We need the upper deck of a four-rotor drone, on which the battery rides. Datum: centre line, midway between front and rear motors; nose toward -y; mm.

- It rests on eight posts with M3 threads at (±14.5, -134), (±15.2, -81.0), (±15.2, -12.3) and (±14.5, 62.5).
- The battery, 0.9 kg, 44 wide and 148 long, is centred at y -12.5 on a rubber pad. At 3 g it pulls 26 N.
- Two 25 mm straps pass round battery and plate, centred at y -61.5 and y 16, and should not creep together.
- A power plug, 15.6 x 8.1 in section, comes up on its leads just ahead of the battery. The plate is lowered over it.
- Camera brackets below end in tabs 2 thick and 7 long at (±10.5, -118), with their length along y.
- Weight counts against flight time. 2,000 a year.

The two nose posts stand 47 mm ahead of the battery, so the other six carry its 26 N. The longest span between them is 75 mm. Even with all 26 N at the middle of that span, the moment is 26 x 75 / 4 = 488 N mm. The windows leave at least 19 mm of the width, a section modulus of 19 x 2² / 6 = 12.7 mm³. That makes about 38 MPa against a yield of about 240 MPa, so 2 mm sheet is enough here. It is 6061-T6, routed, tumbled and anodised.

The plate is narrower than the battery, so the straps pull in round its edges. Under each strap it is 39 mm wide and between them 43 mm; those shoulders keep the straps from creeping toward each other.

The window for the plug runs from y -109 to -89, just ahead of the battery. It is 18 mm wide at the front and 21 at the back, which lets the 15.6 mm plug through with its leads already soldered.

Under the battery, four groups of triangular windows save weight. Each group leaves crossed diagonal ribs 4.2 mm wide, which keep the plate stiff against racking. The post holes are 3.2 mm. The bracket slots are 7.07 x 2.07 mm, with cutter reliefs in their long sides so that the ends stay square.

CAD program (build123d, mm):

```python
"""Top plate."""

import math
from build123d import *

TOP_T = 2
CHEEK_T = 2
FRONT_MOTOR, FRONT_SWEEP, FRONT_BOLTS = (143.5, -94.5), -6, (108, 129)
REAR_MOTOR, REAR_SWEEP, REAR_BOLTS = (122, 94.5), 45, (122, 151)
M3_CLEAR = 3.2
NOSE_POST, TAIL_POST = (14.5, -134), (14.5, 62.5)
TOP_HALF = 19.5  # half width of the top plate under the straps
CAMERA_W = 19
TAB_Y = -118
TAB_L = 7
TAB_PLAY = 0.07
RELIEF_D = 1.8


def along_arm(motor, sweep, inward):
    return motor[0] - inward * math.cos(math.radians(sweep)), motor[1] - inward * math.sin(math.radians(sweep))


def pairs(*points):
    return [(side * x, y) for x, y in points for side in (-1, 1)]


INNER_BOLTS = pairs(along_arm(FRONT_MOTOR, FRONT_SWEEP, FRONT_BOLTS[1]), along_arm(REAR_MOTOR, REAR_SWEEP, REAR_BOLTS[1]))
ALL_POSTS = pairs(NOSE_POST) + INNER_BOLTS + pairs(TAIL_POST)
CHEEK_X = (CAMERA_W + CHEEK_T) / 2


def outline(corners):
    """A face from corners (x, y, radius)."""
    edges, ends = [], []
    for before, (x, y, r), after in zip([corners[-1], *corners], corners, [*corners[1:], corners[0]]):
        at = Vector(x, y)
        a, b = (Vector(*before[:2]) - at).normalized(), (Vector(*after[:2]) - at).normalized()
        half = math.radians(a.get_angle(b)) / 2
        ends.append((at + a * (r / math.tan(half)), at + b * (r / math.tan(half)), at + (a + b).normalized() * (r / math.sin(half) - r), r))
    for (start, end, middle, r), following in zip(ends, [*ends[1:], ends[0]]):
        if r:
            edges.append(Edge.make_three_point_arc(start, middle, end))
        edges.append(Edge.make_line(end, following[0]))
    face = Face(Wire(edges))
    return face if face.normal_at().Z > 0 else -face


def both_sides(half):
    """The corners of a shape that is symmetric about x = 0, from those of its left half."""
    return [*half, *((-x, y, r) for x, y, r in reversed(half) if x)]


def flipped(corners):
    return [(-x, y, r) for x, y, r in corners]


def tab_slots():
    """Square-ended slots for the camera plates' tabs. The cutter's reliefs lie in the long sides, so that the ends bear."""
    wide, long = CHEEK_T + TAB_PLAY, TAB_L + TAB_PLAY
    with BuildSketch() as slots:
        with Locations(*pairs((CHEEK_X, TAB_Y))):
            Rectangle(wide, long)
            with GridLocations(wide, long - RELIEF_D, 2, 2):
                Circle(RELIEF_D / 2)
    return slots.sketch


with BuildPart() as plate:
    with BuildSketch():
        add(outline(both_sides([(0, -127, 8), (14, -139.5, 3.8), (19, -134, 5), (18, -98, 20), (21, -82, 12), (TOP_HALF, -76, 8), (TOP_HALF, -46, 6),
                                (21.5, -41, 6), (21.5, -6, 6), (TOP_HALF, -1, 6), (TOP_HALF, 40, 20), (18.5, 66.8, 4.2), (9, 66.8, 4), (0, 61, 8)])))
        add(outline(both_sides([(9, -109, 3), (10.5, -89, 3)])), mode=Mode.SUBTRACT)  # window for the power plug and its leads
        for y in (-62, -31, 12, 43):  # lightening windows under the pack
            add(outline(both_sides([(0, y - 3, 1.5), (10, y - 13, 1.5)])), mode=Mode.SUBTRACT)
            add(outline(both_sides([(0, y + 3, 1.5), (10, y + 13, 1.5)])), mode=Mode.SUBTRACT)
            window = [(3, y, 1.5), (13, y - 10, 1.5), (13, y + 10, 1.5)]
            add([outline(window), outline(flipped(window))], mode=Mode.SUBTRACT)
        add(tab_slots(), mode=Mode.SUBTRACT)
        with Locations(*ALL_POSTS):
            Circle(M3_CLEAR / 2, mode=Mode.SUBTRACT)
    extrude(amount=TOP_T)

result = plate.part
```
